- An operator reads the water or oil level of a pressurised bowl through this part. Welded ultrasonically to a polysulfone back plate, it forms a closed tube.
- Datum: front face of the back plate, at the upper of its two ports, which are 40 mm apart.
- The back plate has a locating tongue 44 × 4.9 mm, 0.6 high, starting 1.55 mm above the datum. On it stand reflecting pyramids 3.4 mm wide, whose tips are 2 mm from the plate.
- A protective frame backs the part up at 3.7 mm in front of the plate. Its window is 4.8 mm wide, from 0.75 mm above the datum to 37.75 below.
- Room inside the frame: 10 mm wide, from 3.3 mm above to 44.2 below.
- Pressure inside: 16 bar, proof 24.
- Water, oil, coolant and solvent splashes, 0 to 45 °C.
- Yearly need: 40,000, two in each unit.

The part must be clear, hold 16 bar and weld to a polysulfone plate, so it is injection moulded in polysulfone too, in a polished tool. Strong solvents can still crack it, a weak spot that I accept.

It is a shallow trough, 47.1 × 9.6 × 3.7 mm, which fills the depth up to the frame. The frame then supports the front all round its window.

The channel is 5 mm wide and its front wall 1.5 mm thick. Taken as a strip held at both edges, the wall sees 1.6 × 5² / (2 × 1.5²) = 9 MPa, or 13 MPa at proof. The narrow channel keeps that low. But the stress peaks where the front wall meets the side and end walls, and sharp edges there would raise it well above these figures in a notch-sensitive plastic. So the channel's edges along the front wall are rounded by 0.5 mm, a third of the wall's thickness; the pyramids still clear them.

Side walls of 2.3 mm and end walls of 1.5 mm give a weld face of about 230 mm². Pressure parts the halves with 44.1 × 5 × 1.6 = 350 N, so the weld would see only 1.5 MPa even without the frame. With a seam only 1 mm wide along the middle of the walls, 106 mm long, the pressure also gets between the faces as far as the seam. It then parts the halves with 44.6 × 6.3 × 1.6 = 450 N, and the seam would still see just 450 / 106 = 4.2 MPa.

A flat weld face would melt only in patches under ultrasound, and could leak. So a lip that melts first stands on it all round, along the middle of the walls, 0.4 mm high and pointed at 60°. The tongue, 0.6 mm high, still reaches 0.2 mm into the channel before the lip melts, and so locates the part for welding.

The channel is 2.2 mm deep and clears the pyramids' tips by 0.2 mm. The liquid rises mainly in the 0.8 mm gaps beside them.

The part in CadQuery (millimetres):

```python
"""Sight glass. Welded to the back plate it is a closed tube, in which the level stands.

The origin is on the plate's front face, 18.5 mm below the datum; x points up, z to the front.
"""

import cadquery as cq

DRAFT = 0.7
PAD_W = 9.8
FRAME_Y = 26.5
FRAME_T = 1.5
WINDOW_Z = -83.5
SIGHT_Y = 19.5
GLASS_TOP, GLASS_END, GLASS_WALL, BACK_T, CHANNEL_W = -61.9, -109, 1.5, 1.8, 5
CHANNEL_ROUND = 0.5
LIP_H, LIP_W = 0.4, 0.46  # pointed at 60 degrees; melts in welding


def sight_outline(half_width, inset=0):
    """Along x about the middle of the window."""
    return (
        cq.Workplane("XY")
        .center((GLASS_TOP + GLASS_END) / 2 - WINDOW_Z, 0)
        .rect(GLASS_TOP - GLASS_END - 2 * inset, 2 * half_width)
    )


thick = FRAME_Y - FRAME_T - SIGHT_Y - BACK_T
glass = sight_outline(PAD_W / 2 - 0.1).extrude(thick, taper=DRAFT)
channel = sight_outline(CHANNEL_W / 2, GLASS_WALL).extrude(thick - GLASS_WALL, taper=1)
channel = channel.faces(">Z").edges().fillet(CHANNEL_ROUND)  # the upright corners stay sharp for the plate's tongue

# The lip runs along the middle of the walls; its outer and inner slopes cross at the tip
lip_y = (PAD_W / 2 - 0.1 + CHANNEL_W / 2) / 2
slopes = sight_outline(lip_y + LIP_W / 2, (GLASS_WALL - LIP_W) / 2).extrude(2 * LIP_H, taper=30)
lip = slopes.mirror("XY").cut(slopes.translate((0, 0, -2 * LIP_H)))

result = glass.cut(channel).union(lip)
```
